On the rear panel of a small industrial robot sits the cell that keeps its position memory alive. We need the cover that holds and shields it from coolant splash. All positions are from the midpoint between two M3 threads, 125 mm apart on a level line. The cell, 26.5 mm in diameter and 51 mm long, lies along that line with its middle 27 mm to one side, on a 3 mm foam pad that must be pressed to 2 mm. Its small plug sits 24 mm to the other side, and an 8 mm lead hole lies 48 mm out and 4 mm up. A 1.5 mm foam gasket under the rim wants squeezing to 1 mm. Neighbouring parts leave 140 mm of length and 37 mm of height. 1,500 a year.

The cover has to press the cell, seal round it and come off with two screws. At 1,500 a year a PC-ABS moulding does this in one piece.

The room inside is 110 x 27.6 mm and 28.5 mm deep: the cell's 26.5 plus 2 for the squeezed pad, so the roof itself holds the cell down. Walls are 2.2 mm with 1° of draft, which still leaves 26.6 mm of width at the roof. A rib 4 mm deep hangs beside the cell's inner end and keeps it off the plug.

The flange is 134 x 36 mm and 3 mm thick. Underneath, a 1 mm rebate takes the gasket, inside a lip 1.1 mm wide. The lip and a 6 mm wide foot under each screw stand on the panel, so the foam is squeezed by a third however hard the screws are turned.

CAD program (CadQuery, mm):

```python
"""Battery cover. On the outside of the connector panel; it holds the cell against its foam pad, with the cell's plug beside it."""

import math
import cadquery as cq

GASKET = 1
LIP = 1.1                           # a cover stands on this rim round its gasket
COVER_WALL = 2.2
CLEARANCE = {3: 3.4, 4: 4.5, 5: 5.5, 6: 6.6, 8: 9, 12: 13.5}
PACK, PACK_OFF = (26.5, 51, 26.5), 27                                   # an ER26500 (size C) cell in its sleeve, and its place along its cover
BATTERY_COVER, BATTERY_ROOM, BATTERY_SCREWS = (134, 36), (110, 27.6), 125
PACK_LIFT = 2


def oblong(w, h, radius, inset=0):
    return cq.Sketch().rect(w - 2 * inset, h - 2 * inset).vertices().fillet(radius - inset)


FOOT = 6
FLOOR = GASKET + 2                  # under the screws of these covers
SCREW_POINTS = [(BATTERY_SCREWS / 2, 0), (-BATTERY_SCREWS / 2, 0)]


def battery_cover_body(wall):
    top = PACK_LIFT + PACK[2]
    block = (
        cq.Workplane("XY")
        .placeSketch(oblong(*BATTERY_ROOM, 3, wall - COVER_WALL))
        .extrude(top + COVER_WALL - wall, taper=1)
        .faces(">Z").edges().fillet(3.5 - wall)
    )
    if wall:        # a rib at the cell's end
        x = PACK_OFF - PACK[1] / 2 - 1
        root = 1.5 / 2
        tip = root - 4 * math.tan(math.radians(2))
        rib = (
            cq.Workplane("XZ")
            .polyline([(x - root, top), (x + root, top), (x + tip, top - 4), (x - tip, top - 4)])
            .close()
            .extrude(BATTERY_COVER[1] / 2, both=True)
        )
        block = block.cut(rib)
    return block


# A cover stands on its lip and on a foot under each screw, so that the foam that is stuck in between them is squeezed by a third.
feet = (
    cq.Workplane("XY")
    .pushPoints([(BATTERY_SCREWS / 2 + 5, 0), (-BATTERY_SCREWS / 2 - 5, 0)])
    .slot2D(10 + FOOT, FOOT)
    .extrude(GASKET)
)
rebate = cq.Workplane("XY").placeSketch(oblong(*BATTERY_COVER, 6, LIP)).extrude(GASKET).cut(feet)
screw_holes = cq.Workplane("XY").pushPoints(SCREW_POINTS).circle(CLEARANCE[3] / 2).extrude(FLOOR)

cover = (
    cq.Workplane("XY")
    .placeSketch(oblong(*BATTERY_COVER, 6))
    .extrude(FLOOR, taper=3)
    .union(battery_cover_body(0))
)
# the corner between the flange and the body
cover = cover.edges(cq.selectors.BoxSelector((-60, -17, FLOOR - 0.1), (60, 17, FLOOR + 0.1))).fillet(1)

result = cover.cut(battery_cover_body(COVER_WALL)).cut(rebate).cut(screw_holes)
```
